A shuttle moves 100 mm sideways on a small ball rail at a pin pick-up station. The deck carries the rail and everything fixed around it.

Datum: middle of the width, front edge, underside.

- Supports below: an upright plate at y = 0 to 10 mm, 190 mm wide, and brackets at x = ±90 mm back to y = 50 mm.
- Rail: 9 mm wide, 160 mm long, centred at y = 34 mm, with M3 screws every 20 mm.
- Parts hanging from the shuttle pass the deck at y = 48 to 68 mm, from x = −60 to 73 mm.
- The shuttle's right face must stop at x = 72 mm, 14 mm or more up, under 47 N.
- A threaded buffer, M6 × 0.5 and 35 mm long, meets a hanging face at x = 58.5 mm, y = 59 mm, z = 5 mm.
- Upright plates are screwed to both ends with M4 at y = 14 and 52 mm. The right one and a block on top guide the pins and must refit exactly.
- Two sensor brackets are screwed on, one to the front edge and one to the rear, each with two M3 at x = −90 and −80 mm, z = 5 mm.
- 40 a year.

The hanging parts decide the plan. A notch from x = −75 to 80 mm starts at y = 45 mm and clears them by at least 3 mm. Its corners have a 4.5 mm radius for an ordinary cutter. The deck is 190 × 69 mm.

It is 12 mm thick because the edges carry threads. The buffer screws in from the right end through 15 mm of metal, with 2 mm left below it and 4 mm above.

The rail lies in a groove 1 mm deep and 9.2 mm wide. Pressed against the front wall, it is straight without a gauge, and the 0.2 mm spare lets it drop in.

A 4 mm hole at x = 74 mm takes a hardened stop pin, whose side is then at 72 mm. Dowel holes in the right end and the top locate the pieces that guide the pin.

Milled from 6061 plate and anodised; the edge holes are drilled with the deck stood on edge.

The model, in CadQuery:

```python
"""Deck. The parts that hang from the shuttle travel in the notch at the rear.

The origin lies 28 mm in front of the front edge: y here is the brief's y plus 28. x and z are the brief's.
"""

import math
import cadquery as cq

PITCH = {3: 0.5, 4: 0.7}
TAP_DRILL = {3: 2.5, 4: 3.3}
CLEARANCE = {3: 3.4, 4: 4.5}
COUNTERBORE = {4: 8}
DOWEL, DOWEL_PRESS, DOWEL_SLIP = (3, 16), 0.03, 0.02  # ISO 8734; half its length is pressed into one piece
LEAD_IN = 0.5
DRILL_POINT = 118


def blind_bore(side, d, depth):
    """A drilled hole that goes down from the origin; side gives its profile (radius, z) above the drilled part."""
    r = d / 2
    point = r / math.tan(math.radians(DRILL_POINT / 2))
    points = [(0, 0), *side, (r, -depth), (0, -depth - point)]
    return cq.Workplane("XZ").polyline(points).close().revolve(360, (0, 0, 0), (0, 1, 0)).val()


def tapped(m, depth):
    """Blind: drilled three pitches deeper than the thread."""
    d = TAP_DRILL[m]
    return blind_bore([(m / 2, 0), (m / 2, -depth), (d / 2, -depth)], d, depth + 3 * PITCH[m])


def dowel_seat():
    """Blind, and tight on the dowel."""
    d, sink = DOWEL[0] - DOWEL_PRESS, DOWEL[0] + LEAD_IN
    return blind_bore([(sink / 2, 0), (d / 2, (d - sink) / 2)], d, DOWEL[1] / 2 + 1.5)


def bores(face, points, bore):
    """Copies of a bore at points of the workplane `face`, which looks out of the piece."""
    return face.pushPoints(points).eachpoint(lambda loc: bore.moved(loc), True)


STOP_PIN_PRESS = 0.025
DECK_X = (-95, 95)
DECK_Y = (28, 97)
DECK_T = 12
NOTCH_X, NOTCH_Y, NOTCH_R = (-75, 80), 73, 4.5
BACK_T = 10
GUSSET_T = 10
GUSSET_X = DECK_X[1] - GUSSET_T / 2
GUSSET_SCREWS = (52, 72)
RAIL_X = (-85, 75)
RAIL_Y = 62
RAIL_W = 9
RAIL_PITCH = 20
RAIL_SCREWS = [(RAIL_X[0] + RAIL_PITCH * (k + 0.5), RAIL_Y) for k in range(8)]
RAIL_Z, RAIL_PLAY = DECK_T - 1, 0.2  # the rail lies against the front wall of a groove in the deck
RAIL_GROOVE = (RAIL_Y - RAIL_W / 2, RAIL_Y + RAIL_W / 2 + RAIL_PLAY)
NEST_X = (29, 72)
HOME_PIN = (4, 20)  # diameter and length of the pin that stops the shuttle's right face
HOME_PIN_AT = (NEST_X[1] + HOME_PIN[0] / 2, 49.5)
HOME_PIN_D = HOME_PIN[0] - STOP_PIN_PRESS
DAMPER_D = 6
HOME_DAMPER_AT = (87, 5)
GUIDE_SCREWS, GUIDE_DOWELS = [(-43, 42), (-80, 72)], [(-33, 42), (-80, 79)]
END_SCREWS = [(y, DECK_T / 2) for y in (42, 80)]
END_DOWELS = [(y, DECK_T / 2) for y in (33, RAIL_Y)]
ARM_W = 20
ARM_SCREWS = [(DECK_X[0] + ARM_W / 2 + dx, 5) for dx in (-5, 5)]
DECK_SCREWS = [(x, DECK_Y[0] + BACK_T / 2) for x in (-70, -15, 40, 75)]
DECK_SCREWS += [(x, y) for x in (-GUSSET_X, GUSSET_X) for y in GUSSET_SCREWS]

width, length = DECK_X[1] - DECK_X[0], DECK_Y[1] - DECK_Y[0]

top = cq.Workplane("XY", origin=(0, 0, DECK_T))
right = cq.Workplane("YZ", origin=(DECK_X[1], 0, 0))
left = cq.Workplane("ZY", origin=(DECK_X[0], 0, 0))
front = cq.Workplane("XZ", origin=(0, DECK_Y[0], 0))
rear = cq.Workplane("ZX", origin=(0, DECK_Y[1], 0))

notch = (
    cq.Workplane("XY", origin=(NOTCH_X[0], NOTCH_Y, 0))
    .box(NOTCH_X[1] - NOTCH_X[0], DECK_Y[1] - NOTCH_Y, DECK_T, centered=False)
    .edges("|Z and <Y")
    .fillet(NOTCH_R)
)
groove = cq.Workplane("XY", origin=(DECK_X[0], RAIL_GROOVE[0], RAIL_Z)).box(
    width, RAIL_GROOVE[1] - RAIL_GROOVE[0], DECK_T - RAIL_Z, centered=False
)

deck = (
    cq.Workplane("XY", origin=(DECK_X[0], DECK_Y[0], 0))
    .box(width, length, DECK_T, centered=False)
    .cut(notch)
    .cut(groove)
)

# holes through the deck
deck = (
    deck.copyWorkplane(top)
    .pushPoints(DECK_SCREWS)
    .cboreHole(CLEARANCE[4], COUNTERBORE[4], 4 + 0.5)
    .copyWorkplane(top)
    .pushPoints(GUIDE_SCREWS)
    .hole(CLEARANCE[3])
    .copyWorkplane(top)
    .pushPoints(RAIL_SCREWS)
    .hole(3)
    .copyWorkplane(top)
    .pushPoints(GUIDE_DOWELS)
    .cskHole(DOWEL[0] + DOWEL_SLIP, DOWEL[0] + LEAD_IN, 90)
    .copyWorkplane(top)
    .pushPoints([HOME_PIN_AT])
    .cskHole(HOME_PIN_D, HOME_PIN_D + 2 * LEAD_IN, 90)
)

# the damper's hole ends in the notch
deck = (
    deck.copyWorkplane(right)
    .pushPoints([HOME_DAMPER_AT])
    .hole(DAMPER_D, DECK_X[1] - NOTCH_X[1])
)

# blind holes in the edges
deck = (
    deck.cut(bores(right, END_DOWELS, dowel_seat()))
    .cut(bores(right, END_SCREWS, tapped(4, 10)))
    .cut(bores(left, [(z, y) for y, z in END_SCREWS], tapped(4, 9)))
    .cut(bores(front, ARM_SCREWS, tapped(3, 8)))
    .cut(bores(rear, [(z, x) for x, z in ARM_SCREWS], tapped(3, 8)))
)

result = deck
```
